A gearmotor drives the elbow of an artificial arm through this worm at about 540 rpm; it meshes, at 17 mm between axes, with a bronze wheel of module 1 and 24 teeth, hobbed for a right-hand two-start worm of 10 mm pitch diameter. Measured along the worm from the wheel's axis toward the motor, two ball bearings 8 x 19 x 6 lie at 16 to 22 and 29 to 35 mm, with a 7 mm spacer between their inner rings, to be clamped by a 2 mm collar and an M8 x 1 nut 4 mm thick, and the motor's 4 mm shaft ends at 36 mm, with a flat 1.5 mm from its centre that runs to 42 mm. On the other side a large gear leaves 6 mm free; the wheel's thrust reaches 500 N, the teeth run in plain lithium grease, and 200 worms are needed yearly.

The wheel fixes the thread: two starts with a lead of 6.28 mm, which is 11.3 degrees on the 10 mm pitch diameter. The threads slide under load, so the worm is 16MnCr5, turned, case-hardened and polished.

The thread is 12 mm long and ends 5.5 mm past the wheel's axis, inside the 6 mm left by the gear. Behind it a 7.3 mm neck, just under the 7.5 mm root, lets the threading tool run out. An 11 mm shoulder takes the 500 N into the first bearing's inner ring.

The journal is ground to 8.008 mm for a light press in both bearings. A 1.5 mm groove under the collar separates it from the M8 x 1 thread, so the nut can clamp fully.

The end has a D-shaped socket 6 mm deep, 0.05 mm wider than the motor's shaft and with 0.5 mm free beyond its tip. It passes torque but no thrust to the gearhead.

CAD program (build123d, mm):

```python
"""Worm. Its axis is z, which runs away from the motor; z = 0 is the thread's free end, 5.5 mm past the wheel's axis."""

import math
from collections import namedtuple
from build123d import *

Gear = namedtuple("Gear", "module teeth shift backlash")
Turning = namedtuple("Turning", "outside inside lead", defaults=[(), 0.3])  # steps are (diameter, from z, to z)
Drilling = namedtuple("Drilling", "kind at along d depth through mouth", defaults=[False, 0])
UP = (0, 0, 1)
PITCH = {2: 0.4, 2.5: 0.45, 3: 0.5, 4: 0.7, 8: 1, 10: 1, 12: 1.5, 16: 1}
JOURNAL_NIP = 0.008
WORM_WHEEL, WORM_STARTS, WORM_PITCH_D, WORM_TOOL_TIP = Gear(1, 24, 0, 0.08), 2, 10, 0.68
WORM_PITCH = round(math.pi * WORM_WHEEL.module, 2)
WORM_LEAD = WORM_STARTS * WORM_PITCH
WORM_BEARING = (8, 19, 6)
SPACER_L = 7
WORM_L = 12
WORM_NECK = 18
WORM_SHOULDER = 21.5
WORM_SHAFT_L = 47
WORM_SOCKET = 6
MOTOR_SHAFT = (4, 8.5)
MOTOR_FLAT = 1.5
WORM_SHOULDER_D, WORM_COLLAR_T, WORM_RELIEF_D, WORM_RELIEF_W = 11, 2, 6.6, 1.5
WORM_NUT_FACE = -WORM_SHOULDER - 2 * WORM_BEARING[2] - SPACER_L - WORM_COLLAR_T  # the nut clamps both inner rings and their spacer against the shoulder
WORM_RELIEF = (WORM_NUT_FACE, WORM_NUT_FACE + WORM_RELIEF_W)
WORM_BLANK = Turning([(WORM_BEARING[0], -WORM_SHAFT_L, WORM_RELIEF[1]), (WORM_BEARING[0] + JOURNAL_NIP, WORM_RELIEF[1], -WORM_SHOULDER), (WORM_SHOULDER_D, -WORM_SHOULDER, -WORM_NECK),
                      (7.3, -WORM_NECK, -WORM_L), (WORM_PITCH_D + 2 * WORM_WHEEL.module, -WORM_L, 0)])


def contour(steps, lead, way=1):
    """Points (r, z) along the steps of a turned face, outside (way 1) or inside (-1), with a lead-in on each free corner."""
    points = []
    for k, (d, low, high) in enumerate(steps):
        ends = []
        for z, inward, other in ((low, 1, steps[k - 1] if k else None), (high, -1, steps[k + 1] if k + 1 < len(steps) else None)):
            rise = way * (d - other[0]) / 2 if other else math.inf
            c = min(lead, (high - low) / 3) if rise > lead + 0.1 else 0
            ends += ([(d / 2 - way * c, z), (d / 2, z + inward * c)] if c else [(d / 2, z)])[::inward]
        points += ends
    return points


def half_section(blank):
    """The half section of a turned piece, to revolve about z."""
    outside = contour(blank.outside, blank.lead)
    inside = contour(blank.inside, blank.lead, -1) or [(0, outside[0][1]), (0, outside[-1][1])]
    with BuildSketch(Plane.XZ) as half:
        Polygon(*outside, *inside[::-1], align=None)
    return half.sketch


def drilled(at, along, d, depth, through=True, mouth=0):
    return Drilling("drill", at, along, d, depth, through, mouth)


def pilot_of(hole):
    """Diameter and depth of the drill that goes before a tap or reamer."""
    if hole.kind == "tap":
        return hole.d - PITCH[hole.d], hole.depth + 1.6 * PITCH[hole.d]
    if hole.kind == "ream":
        return round((hole.d - 0.2) * 20) / 20, hole.depth + 0.6
    return hole.d, hole.depth


def cut(holes):
    """Cuts drilled, reamed and tapped holes, each with its countersink and drill point, in the piece being built."""
    for hole in holes:
        r, (pilot, deep) = hole.d / 2, pilot_of(hole)
        points = [(hole.mouth / 2, 0), (r, hole.mouth / 2 - r)] if hole.mouth > hole.d else [(r, 0)]
        points += [(r, hole.depth)]
        if not hole.through and hole.kind != "drill":
            points += [(pilot / 2, hole.depth), (pilot / 2, deep)]
        points += [(0, hole.depth if hole.through else deep + pilot / 2 * math.tan(math.radians(20))), (0, 0)]
        frame = Plane(hole.at, z_dir=hole.along)
        with BuildSketch(Plane(hole.at, x_dir=frame.x_dir, z_dir=-frame.y_dir)) as half:
            Polygon(*points, align=None)
        revolve(half.sketch, Axis(hole.at, hole.along), mode=Mode.SUBTRACT)


def layer(sketch, low, high, mode=Mode.ADD):
    """A plan sketch extruded between two heights."""
    extrude(sketch.moved(Pos(0, 0, min(low, high))), abs(high - low), dir=UP, mode=mode)


def d_hole(d, flat):
    """A round hole with one flat toward +x."""
    with BuildSketch() as plan:
        Circle(d / 2)
        with Locations((flat + d / 2, 0)):
            Rectangle(d, d, mode=Mode.SUBTRACT)
    return plan.sketch


def relief(d, zs, outside):
    """Cuts a groove round the piece being built."""
    with BuildSketch() as plan:
        Circle(outside / 2)
        Circle(d / 2, mode=Mode.SUBTRACT)
    layer(plan.sketch, *zs, Mode.SUBTRACT)


def turned(blank):
    with BuildPart() as piece:
        revolve(half_section(blank), Axis.Z)
    return piece.part


WORM_ROOT = WORM_PITCH_D - 2.5 * WORM_WHEEL.module
WORM_PILOT = drilled((0, 0, -WORM_SHAFT_L), UP, 2 * MOTOR_FLAT, WORM_SOCKET + 2, through=False)


def worm_socket():
    """The gearhead's shaft floats in it, and takes no thrust."""
    return d_hole(MOTOR_SHAFT[0] + 0.05, MOTOR_FLAT + 0.03)


deep = 2.4 * WORM_WHEEL.module
low, high = WORM_TOOL_TIP / 2, WORM_TOOL_TIP / 2 + deep * math.tan(math.radians(20))
with BuildSketch(Plane.XZ) as groove:
    Polygon((WORM_ROOT / 2, -low), (WORM_ROOT / 2 + deep, -high), (WORM_ROOT / 2 + deep, high), (WORM_ROOT / 2, low), align=None)
turn = Solid.sweep(groove.sketch.face(), Wire([Edge.make_helix(WORM_LEAD, WORM_LEAD, WORM_ROOT / 2)]), is_frenet=True)
with BuildPart() as worm:
    add(turned(WORM_BLANK).rotate(Axis.Z, 100))
    for k in range(-5, 1):
        add(turn.moved(Pos(0, 0, k * WORM_PITCH)), mode=Mode.SUBTRACT)
    relief(WORM_RELIEF_D, WORM_RELIEF, WORM_PITCH_D)
    cut([WORM_PILOT])
    layer(worm_socket(), -WORM_SHAFT_L, WORM_SOCKET - WORM_SHAFT_L, Mode.SUBTRACT)

result = worm.part
```
